Two satellite receivers stand on short masts above the arms of a drone, and each needs a foot on a 45 mm horizontal tube that may not be drilled there. From the tube's axis, the mast's shoulder sits 33 mm up and its M5 stud reaches 8 mm further down; a matching half ring below the tube has M3 threads 32 mm to either side. The receiver weighs 48 g, rides about 106 mm above the axis, must be set upright before it is fixed, and shakes with rotors that turn 47 to 66 times a second, outdoors; 200 a year.

With the tube left whole, the foot has to grip by friction: a half ring that two screws draw against its lower partner. The half stops 0.75 mm short of the tube's centre plane, so the screws tighten on the tube before the halves can touch. Until then the mast can be turned upright.

The ring is 3.5 mm thick and 10 mm wide, with ears 5.25 mm thick, drilled 3.4 mm for the M3 screws. A post 14 mm wide rises to the mast's shoulder at 33 mm. Between there and the tube lie 10.5 mm of M5 thread, more than the 8 mm stud, so the mast seats on its shoulder and not on the tube.

At 200 a year, milling from 6061-T6 plate is enough: the whole outline is one profile, cut from one side. It is anodised against the weather.

The part in build123d (millimetres):

```python
"""Mast clamp."""

import math
from build123d import *

BOTH = (1, -1)
UP = (0, 0, 1)
CLEAR = {2: 2.2, 3: 3.4, 4: 4.5, 5: 5.5, 6: 6.6}  # ISO 273 clearance holes
ARM_D = 45
SLEEVE_D = 52
CLAMP_W = 10
CLAMP_TOP = 33
MAST_THREAD = 5
CLAMP_BOLT, CLAMP_EAR, CLAMP_GAP = 32, 6, 0.75


def bore(d, start, way, depth, mode=Mode.SUBTRACT):
    """A round hole in the part being built."""
    with BuildSketch(Plane(start, z_dir=way)) as circle:
        Circle(d / 2)
    extrude(circle.sketch, depth, mode=mode)


def outline(*corners, mode=Mode.ADD):
    """A polygon in the sketch being drawn; a corner's third number rounds it."""
    face = Face(Wire.make_polygon([c[:2] for c in corners]))
    for corner in corners:
        if len(corner) == 3:
            face = face.fillet_2d(corner[2], [face.vertices().sort_by_distance((*corner[:2], 0))[0]])
    add(face if face.normal_at().Z > 0 else -face, mode=mode)


def clamp_half(post, hole):
    """Half a ring with two ears and, for the mast, a post."""
    with BuildSketch(Plane.YZ) as section:
        Circle(SLEEVE_D / 2)
        outline((-CLAMP_BOLT - 4, 0), (-CLAMP_BOLT - 4, CLAMP_EAR, 1), (CLAMP_BOLT + 4, CLAMP_EAR, 1), (CLAMP_BOLT + 4, 0))
        if post:
            outline((-7, 0), (7, 0), (7, CLAMP_TOP, 1), (-7, CLAMP_TOP, 1))
        fillet([v for v in section.vertices() if v.Y > 1 and abs(math.hypot(v.X, v.Y) - SLEEVE_D / 2) < 0.01], 2.2)
        Circle(ARM_D / 2, mode=Mode.SUBTRACT)
        outline((-ARM_D, CLAMP_GAP), (ARM_D, CLAMP_GAP), (ARM_D, -ARM_D), (-ARM_D, -ARM_D), mode=Mode.SUBTRACT)
    extrude(section.sketch, CLAMP_W / 2, both=True)
    for side in BOTH:
        bore(hole, (0, side * CLAMP_BOLT, 0), UP, CLAMP_EAR)


with BuildPart() as clamp:
    clamp_half(True, CLEAR[3])
    bore(MAST_THREAD, (0, 0, 0), UP, CLAMP_TOP)

result = clamp.part
```
